An enclosed robot cell needs the front half of its roof, to keep dust and ceiling light off the optics. Origin: the cell's centre, with the front at negative y.

Interfaces
- A rear half meets it along y = 0.
- It rests on folded lips just inside x = ±1,185 and y = -850 mm. M6 threads lie at x = ±340 and ±1,000, y = -812, and at x = ±1,147, y = -600.
- At x = ±1,147, y = 0 the heads of two M6 screws, 10.5 mm wide, stand on the lips and must stay free.
- Corner posts cut across the corners along |x| + |y| = 1,950 mm.
- Two cross beams, 60 mm wide, run from front to rear under the roof at x = -400 and 200 mm. Their tops lie 2 mm below those of the lips.
- A signal tower of 0.5 kg, 62 mm across, stands at (1,070, -745), on two M4 screws 44 mm apart in x, with its cable through the middle.

Two people must be able to lift it off. Our sheets are up to 2,500 mm long. 20 a year.

A flat sheet does this job: 2 mm DC01, laser cut and powder coated. At 2,362 × 845.5 mm it comes out of a 2,500 × 1,000 mm sheet, and at about 31 kg two people can lift it.

The edges stay 4 mm inside the posts' lines, and the corners are cut at 45° with 2 mm to the posts. Along the centre the edge stops 0.5 mm short, which leaves room for the coating and the other half. The cross beams carry this free edge, which sags by less than 10 mm between them and the lips.

The rear half stops short by as much, and the slit between them, about 1 mm by 2.3 m, would let in dust and light. Opaque tape, 50 mm wide, closes it on top from notch to notch; from there outward the lips close it from below. The tape is peeled off before a half is lifted, and must be renewed afterwards.

Six 7 mm holes take the M6 screws and leave 1 mm of play for a welded frame. At the two shared screws the edge has half-round notches of 14 mm, so those heads sit on the lips and the roof lifts off without touching them.

For the tower there are a 16 mm cable hole and two 4.5 mm holes. The tower's foot covers all three.

CAD program (CadQuery, mm):

```python
"""Front roof."""

import math
import cadquery as cq

BOTH = (-1, 1)
CLEAR = {4: 4.5}  # ISO 273


def symmetric(half):
    return [*half, *[(-x, y) for x, y in half[::-1]]]


POST_X = 1185
POST_Y = 850
SKIN = 2
POST_WIDTH = 120
POST_FACE = POST_WIDTH / math.sqrt(2)  # the posts stand at 45 degrees: their faces cross the axes this far from the middle
LONG_SCREWS, SIDE_SCREWS, LIP_SCREW = (-1000, -340, 340, 1000), (-600, 0, 600), 38
TOWER_AT = (1070, -745)
TOWER_SCREWS = [(TOWER_AT[0] + side * 44 / 2, TOWER_AT[1]) for side in BOTH]
ROOF_SCREWS = [*[(x, LIP_SCREW - POST_Y) for x in LONG_SCREWS], *[(side * (POST_X - LIP_SCREW), SIDE_SCREWS[0]) for side in BOTH]]

x, y, corner = POST_X - 4, POST_Y - 4, POST_X + POST_Y - POST_FACE - 3
seam = [(side * (POST_X - LIP_SCREW), 0) for side in BOTH]

# Opaque tape covers the 1 mm between this edge, at y = -0.5, and the rear half
result = (
    cq.Workplane("XY")
    .polyline(symmetric([(corner - y, -y), (x, x - corner), (x, -0.5)]))
    .close()
    .extrude(SKIN)
    .faces(">Z")
    .workplane(origin=(0, 0, 0))
    .pushPoints(ROOF_SCREWS)
    .hole(7)
    .pushPoints(seam)
    .hole(14)
    .pushPoints([TOWER_AT])
    .hole(16)
    .pushPoints(TOWER_SCREWS)
    .hole(CLEAR[4])
)
```
